Design the journal that carries a cam roller on the side of a lever in an animated display figure. Taking the lever's face as datum, the brass roller occupies the first 8 mm; it has a 5 mm bore, is 7.9 mm long and must spin freely without coming off. The lever is 3 mm steel plate with a 3.2 mm hole on the roller's axis, open at the back. The cam presses at 5 mm from the face, with about 21 N in use and 150 N when someone forces the figure's arm. The neighbouring lever's hardware begins 17 mm from the face. The roller turns at about 35 rpm at most, indoors and lightly oiled, and 60 journals are made a year.

A sleeve clamped by an M3 screw through the lever's hole lets the roller be changed without touching the lever. The sleeve is turned from free-cutting steel bar, which gives the brass roller a smooth, harder partner.

The journal is 4.96 mm in diameter, 0.04 mm under the roller's bore. It is 8.2 mm long, so tightening the screw clamps the sleeve and never the roller, which keeps 0.3 mm of float. A screw head 5.5 mm across flats would barely overlap the 5 mm bore, so the sleeve ends in its own 8 mm collar, 1.8 mm thick. The total length is 10 mm, and a 2 mm screw head still ends well short of the next lever's hardware.

The hole is 3.1 mm, a close fit on the screw. The worst load bends the joint with 150 × 5 = 750 N mm. Keeping the sleeve's foot closed takes about 900 N of screw tension, which an M3 steel screw can give.

The model, in build123d:

```python
"""Roller pin."""

from build123d import *

CAM_T = 6
BALL_L = 10
PLAY = 0.04


def stepped(steps, hole=0.0, edge=0.3):
    """An outline (radius, z) to revolve about z: steps of (diameter, from z, to z) round a hole, chamfered at both ends."""
    line = [(d / 2, z) for d, *zs in steps for z in zs]
    (r0, z0), (r1, z1) = line[0], line[-1]
    line = [(r0 - edge, z0), (r0, z0 + edge), *line[1:-1], (r1, z1 - edge), (r1 - edge, z1)]
    return [(hole / 2, z0), *line, (hole / 2, z1)]


ROLLER_PIN_PROFILE = stepped([(5 - PLAY, 0, CAM_T + 2.2), (8, CAM_T + 2.2, BALL_L)], 3.1, 0.2)
profile = ROLLER_PIN_PROFILE

with BuildPart() as part:
    with BuildSketch(Plane.XZ):
        Polygon(*profile, align=None)
    revolve(axis=Axis.Z)

result = part.part
```
